Needed ten times a year, this is the innermost and highest section of a telescopic sensor mast, with a camera on top. It slides in a section 520 mm long and 37 x 17 mm inside, whose side strips leave 25.8 mm between them. Four nylon glide screws, 28 mm below that section's top and 9 mm either side of the centre line, guide it front and rear with 0.1 mm of play; it starts 50 mm above that section's lower end, rises 270 mm, and when lowered must still stand at least 55 mm out of the top. A guide foot and the camera's mount each plug into an end with a 21.5 x 11.5 mm block: the foot is held by M3 screws at the rear, on the centre line 7 and 44 mm above the lower end, the mount by a screw in each side 9 mm below the top. A thermometer's foot is glued to the rear's centre line, 31 mm below the top, and placed by the tips of two M3 screws 12 mm apart. The top carries 0.4 kg and may tilt by 10°.

Nothing slides inside this section, so it can stay a closed tube, which is stiff in twist where the camera needs it. Stock 25 x 15 x 1.5 mm tube of aluminium 6063-T6 suits all its neighbours: 0.4 mm of play to each strip, 1 mm front and rear, which the glide screws bridge, and 0.25 mm round the plugs.

Length follows from the lowered position: 520 − 50 + 60 = 530 mm. The 60 mm that stand out give the thermometer and the camera's mount their place. Raised, 200 mm stay in the outer section.

Strength is no issue. At 10° the 0.4 kg pulls sideways with 0.7 N, some 360 mm above the support. With the rail's own weight that is about 0.3 Nm on 485 mm³, or less than 1 MPa.

The tube is sawn, and a 90° cutter mills four V-grooves 0.5 mm deep along its whole length, two in front and two at the rear, 5.5 mm from the sides and clear of the glide screws. Then it is drilled: 3.4 mm holes for foot and mount, and 3.2 mm ones in which the thermometer's screw tips place its foot. A powder coat finishes it, and the side play allows for the coat.

CAD program (FreeCAD, mm):

```python
"""Fourth rail."""

import FreeCAD as App
import Part
from FreeCAD import Vector

SIDES = (1, -1)
CLEAR = {2: 2.4, 2.5: 2.9, 3: 3.4, 4: 4.5, 5: 5.5}
STAGES = (1, 2, 3, 4)
RAIL_W, RAIL_D = {1: 70, 2: 55, 3: 40, 4: 25}, {1: 30, 2: 25, 3: 20, 4: 15}
RAIL_WALL = 1.5
RAIL_LIP = 14
RAIL_CORNER = 2
RAIL_Z = {k: 220 + 50 * k for k in STAGES}
RAIL_TOP = {1: 760, 2: 830, 3: 890, 4: 950}
FLUTE_IN, FLUTE_DEPTH = 5.5, 0.5  # V-grooves in front and rear, so far from a rail's sides
RAIL_SCREWS = {**{k: [(s * (RAIL_W[k] / 2 - 10.5), 10) for s in SIDES] for k in STAGES[:3]}, 4: [(0, 7), (0, 44)]}  # x, height
STRIP_Y = 10.5
STRIP_SCREW_Z = (-4.5, -11)
GLIDE_IN = 11
GLIDE_DOWN = 28
METER_AT = {1: (1, 503), 2: (-1, 630), 3: (1, 776), 4: (0, 919)}
CLIP_FOOT, CLIP_SCREW_Y, CLIP_PILOT = (6, 20, 8), 6, 3.2  # a thermometer's foot; the tips of its screws place it on the rail
CAMERA_SCREW_DOWN = 9
AHEAD, BEHIND = Vector(0, -1, 0), Vector(0, 1, 0)


def rounded_box(w, d, h, r):
    """A box centred on the z axis, with its upright edges rounded."""
    box = Part.makeBox(w, d, h, Vector(-w / 2, -d / 2, 0))
    return box.makeFillet(r, [e for e in box.Edges if abs(e.CenterOfMass.z - h / 2) < 1e-6])


def groove(x, y, h):
    """A square bar on its corner, to cut a flute."""
    r = FLUTE_DEPTH
    points = [Vector(x + r, y, 0), Vector(x, y + r, 0), Vector(x - r, y, 0), Vector(x, y - r, 0)]
    return Part.Face(Part.makePolygon(points + points[:1])).extrude(Vector(0, 0, h))


def holes(places, d, depth):
    """Holes that go in against the way of each place, a (point, way)."""
    return [Part.makeCylinder(d / 2, depth, point, -way) for point, way in places]


def slot_half(k):
    """Half the width of the slot in a rail's rear, through which the next stages' screws and thermometer feet pass; the fourth rail has none."""
    return RAIL_W[k] / 2 - RAIL_LIP


def flutes(k):
    return [s * (RAIL_W[k] / 2 - FLUTE_IN) for s in SIDES]


def strip_screws(k):
    """(y, z) of the screws through a rail's sides."""
    length = RAIL_TOP[k] - RAIL_Z[k]
    return [(0, length - CAMERA_SCREW_DOWN)] if k == STAGES[-1] else [(STRIP_Y - RAIL_D[k] / 2, length + z) for z in STRIP_SCREW_Z]


def glide_holes(k):
    """Tapped holes in the front and the lips of a rail that guides another."""
    z = RAIL_TOP[k] - RAIL_Z[k] - GLIDE_DOWN
    return [(Vector(s * (RAIL_W[k] / 2 - GLIDE_IN), way.y * RAIL_D[k] / 2, z), way) for way in (AHEAD, BEHIND) for s in SIDES]


def clip_seat(k):
    """On an outer rail's lip, or on the centre line of the fourth rail's rear."""
    side, z = METER_AT[k]
    return Vector(side * (slot_half(k) + CLIP_FOOT[0] / 2), RAIL_D[k] / 2, z - RAIL_Z[k])


def clip_holes(k):
    return [(clip_seat(k) + Vector(0, 0, s * CLIP_SCREW_Y), BEHIND) for s in SIDES]


k = 4

length = RAIL_TOP[k] - RAIL_Z[k]
rail = rounded_box(RAIL_W[k], RAIL_D[k], length, RAIL_CORNER)
rail = rail.cut(rounded_box(RAIL_W[k] - 2 * RAIL_WALL, RAIL_D[k] - 2 * RAIL_WALL, length, RAIL_CORNER - RAIL_WALL))

cuts = [groove(x, s * RAIL_D[k] / 2, length) for x in flutes(k) for s in SIDES]
cuts += holes([(Vector(x, RAIL_D[k] / 2, z), BEHIND) for x, z in RAIL_SCREWS[k]], CLEAR[3], RAIL_WALL)
cuts += holes([(Vector(s * RAIL_W[k] / 2, y, z), Vector(s, 0, 0)) for s in SIDES for y, z in strip_screws(k)], CLEAR[3], RAIL_WALL)
cuts += holes(clip_holes(k), CLIP_PILOT, RAIL_WALL)
if k < STAGES[-1]:
    cuts.append(Part.makeBox(2 * slot_half(k), RAIL_D[k], length, Vector(-slot_half(k), 0, 0)))
    cuts += holes(glide_holes(k), 3, RAIL_WALL)
for tool in cuts:
    rail = rail.cut(tool)

result = rail.removeSplitter()
Part.show(result)
```
